Around the only button of a household robot, a bright oval shows the robot's state. This piece carries the light up from lamps on a circuit board. Heights are from the board's upper face; all ovals share one centre.

- The board, 42 x 44 mm, is screwed up towards the cover from below, against two bosses of the cover that end at height 0, and can carry this piece. The bosses are 4.8 mm across and stand 17.5 mm either side of the centre, across the oval's width.
- The cover has an oval hole of 34.2 x 22.2 mm. A collar round it, 37.4 x 25.4 mm, has its underside at 5.7 mm.
- The cover's outer face lies 9.3 to 10.1 mm up.
- The button's body is 30.9 x 18.9 mm and moves 0.25 mm. Its four tabs span 34.8 x 22.8 mm, with their tops at 4.0 mm; they must be kept from lifting out, yet never be pinched.
- 60,000 a year.

The piece must pass light and stand finger knocks, so it is moulded in PC.

It is a stepped oval tube. The upper part, 34 x 22 mm, passes the cover's hole with 0.1 mm a side and ends at 10.2 mm, 0.1 to 0.9 mm proud of the cover, with a 0.5 mm rounded edge. The skirt below is wider, 38.6 x 26.6 mm, and its shoulder at 5.7 mm meets the collar. The board, stopped by the bosses, traps the 5.7 mm skirt in a gap of 5.7 mm under that collar, so the ring needs no screw, clip or glue of its own. Nothing is drawn to squeeze it, though: moulding tolerances may leave it about 0.1 mm loose, or make the board bow by as much.

Inside, the bore narrows from 35.8 x 23.8 to 31.5 x 19.5 mm at a height of 4.4 mm. That ledge stops the button's tabs from coming out and leaves them 0.4 mm of play. The narrow bore guides the button with about 0.3 mm a side. Every inside face opens towards the board, so one core forms them all.

The part in build123d (millimetres):

```python
"""Light ring. Shows the lamps; its skirt stands on the button board.

Z counts from the window pane that the robot cleans; the board's upper face is at 69.6."""

import math
from build123d import *

DRAFT = 1
FINE_DRAFT = 0.6
RING_PLAN = (17, 11, 4, 22)
RING_TURNS = (55, 35)
RING_T = 1.3
BUTTON_Z = 79.8
KEY_BOARD_Z = 69.6
RING_STEP_Z = 74


def polar(r, angle, centre=(0, 0)):
    return (centre[0] + r * math.cos(math.radians(angle)), centre[1] + r * math.sin(math.radians(angle)))


ADD, CUT = Mode.ADD, Mode.SUBTRACT


def drafted(plan, root, tip, draft=DRAFT):
    """A plan raised from the height root to the height tip, leaning in by the draft."""
    up, solids = (0, 0, math.copysign(1, tip - root)), []
    for face in plan.faces():
        solid = Solid.extrude(face.moved(Location((0, 0, root))), (0, 0, tip - root))
        if draft:
            sides = [f for f in solid.faces() if abs(f.normal_at().Z) < 0.5]
            solid = solid.draft(sides, Plane(origin=(0, 0, root), z_dir=up), draft)
        solids.append(solid)
    return solids


def block(plan, root, tip, mode=ADD, draft=DRAFT):
    add(drafted(plan, root, tip, draft), mode=mode)


def arc(centre, r, start, end):
    return Edge.make_three_point_arc(*(polar(r, a, centre) for a in (start, (start + end) / 2, end)))


def twice(half):
    """The face inside half an outline and the same half turned about Z."""
    return Face(Wire([*half, *(e.rotate(Axis.Z, 180) for e in half)]))


def level(shape, z):
    """The edges that lie flat at one height."""
    return [e for e in shape.edges() if all(abs(e.position_at(t).Z - z) < 1e-4 for t in (0, 0.3, 0.5, 1))]


def oval(sizes, turns, inset=0):
    """Straight sides, and ends of a corner, a cheek and a tip arc that meet at the angles in turns."""
    half_l, half_w, corner, cheek = (size - inset for size in sizes)
    a, b = turns
    corner_y = half_w - corner
    cheek_y = corner_y + (corner - cheek) * math.sin(math.radians(a))
    tip = cheek + cheek_y / math.sin(math.radians(b))
    cheek_x = half_l - tip - (cheek - tip) * math.cos(math.radians(b))
    corner_x = cheek_x - (corner - cheek) * math.cos(math.radians(a))
    return twice([arc((corner_x, -corner_y), corner, -90, -a), arc((cheek_x, -cheek_y), cheek, -a, -b), arc((half_l - tip, 0), tip, -b, b),
                  arc((cheek_x, cheek_y), cheek, b, a), arc((corner_x, corner_y), corner, a, 90), Edge.make_line((corner_x, half_w), (-corner_x, half_w))])


def ring_plan(inset=0):
    return oval(RING_PLAN, RING_TURNS, inset)


shoulder = RING_STEP_Z + RING_T
with BuildPart() as ring:
    block(ring_plan(), shoulder, BUTTON_Z, draft=FINE_DRAFT)
    fillet(level(ring, BUTTON_Z), 0.5)
    block(ring_plan(-2.3), KEY_BOARD_Z, shoulder, draft=FINE_DRAFT)
    block(ring_plan(-0.9), KEY_BOARD_Z, RING_STEP_Z, CUT, FINE_DRAFT)
    block(ring_plan(RING_T - 0.05), RING_STEP_Z, BUTTON_Z, CUT, FINE_DRAFT)

result = ring.part
```
